An exoskeleton's shoulder hinge turns on two M8 female rod ends, one above the other. This part holds both of them.

Take the hinge's mid-height as datum. The rod ends point the same way, 26 above and 26 below it, with the ends of their shanks in one upright plane. Their threads are 16 deep and their eyes stand 36 mm out from that plane. Behind it is a printed nylon link, 30 wide and 74 high, with M4 threads at 10 above and below datum. You may sink the part up to 14 mm into it, but leave the nylon 5 mm at each side and 3 mm above and below. In line with each rod end, the nylon behind the part has a round recess for a screw head, 13.6 across and a further 8.5 deep. The arm loads the hinge with 38 Nm about any horizontal axis, so each eye can see 730 N sideways. Indoor use. Two are needed a year.

Sideways force on an eye bends its shank joint with 730 N x 36 mm = 26 Nm. Only a tight M8 screw pressing the shank's end on a hard face holds that. Nylon would creep and let the screw go slack, so both rod ends are bolted to one metal bar.

The bar is aluminium flat, 19.05 x 12.7 mm, sawn to 66 mm. These are stock sizes, so no face needs milling, and it fits inside the room that the link offers. M8 x 25 screws from behind pass the 12.7 mm and leave about 12 mm in each rod end, one and a half diameters. Their heads, 13 across and 8 high, lie in the link's two recesses.

Two 9 mm holes at 26 above and below the middle take those screws. Two 4.5 mm holes at 10 take the M4 screws. If the hinge tips forward, the upper one holds the bar in the link with 38,000 x 43 / (43² + 23²) = 690 N. All four are drilled in a jig, and the bar is then deburred.

The model, in build123d:

```python
"""Hinge yoke."""

import math
from build123d import *

X = Vector(1, 0, 0)
Z = Vector(0, 0, 1)
SIDES = (1, -1)
CUT = Mode.SUBTRACT
CLEAR = {3: 3.4, 4: 4.5, 5: 5.5, 6: 6.6, 8: 9}  # clearance holes
EYE_BALL_W = 12
POST_L = 40
YOKE_T, YOKE_W, YOKE_L, YOKE_SCREW_Z = 12.7, 19.05, 66, 10


def frame(origin, z=Z, x=None):
    return Location(Plane(origin=origin, z_dir=z, x_dir=x))


EYE_Z = (POST_L + EYE_BALL_W) / 2


def outline(*corners):
    """A face through (x, y) or (x, y, corner radius)."""
    points, bends = [Vector(*c[:2]) for c in corners], []
    for k, (p, c) in enumerate(zip(points, corners)):
        a, b, r = (points[k - 1] - p).normalized(), (points[(k + 1) % len(points)] - p).normalized(), c[2] if len(c) > 2 else 0
        half = math.radians(a.get_angle(b)) / 2
        bends.append((p + a * (r / math.tan(half)), p + (a + b).normalized() * (r / math.sin(half) - r), p + b * (r / math.tan(half))) if r else (p, None, p))
    edges = []
    for (first, middle, last), following in zip(bends, bends[1:] + bends[:1]):
        edges += [Edge.make_three_point_arc(first, middle, last)] if middle is not None else []
        edges += [Edge.make_line(last, following[0])] if (last - following[0]).length > 1e-6 else []
    face = Face(Wire(edges))
    return face if face.normal_at().Z > 0 else -face


def box_face(x0, x1, y0, y1, r=0):
    return outline((x0, y0, r), (x1, y0, r), (x1, y1, r), (x0, y1, r))


def prism(face, start, end, plane=Plane.XY, mode=Mode.ADD, edge=0):
    """Extrudes a face of that plane from start to end, with its rims rounded by edge."""
    solid = Solid.extrude(face.moved(Pos(0, 0, min(start, end))), Z * abs(end - start))
    if edge:
        rims = solid.edges().group_by(Axis.Z)
        solid = solid.fillet(edge, rims[0] + rims[-1])
    add(solid.moved(Location(plane)), mode=mode)


def boss(d, start, end, place=Pos(), mode=Mode.ADD):
    add(Solid.make_cylinder(d / 2, abs(end - start), Plane((0, 0, min(start, end)))).moved(place), mode=mode)


def bore(d, start, end, place=Pos()):
    boss(d, start, end, place, CUT)


def block(x0, x1, y0, y1, z0, z1, mode=Mode.ADD):
    prism(box_face(x0, x1, y0, y1), z0, z1, mode=mode)


YOKE_HOLES = [(CLEAR[d], frame((0, 0, s * z), X)) for d, z in ((8, EYE_Z), (4, YOKE_SCREW_Z)) for s in SIDES]

with BuildPart() as yoke:
    block(-YOKE_T, 0, -YOKE_W / 2, YOKE_W / 2, -YOKE_L / 2, YOKE_L / 2)
    for d, place in YOKE_HOLES:
        bore(d, 0, -YOKE_T, place)

result = yoke.part
```
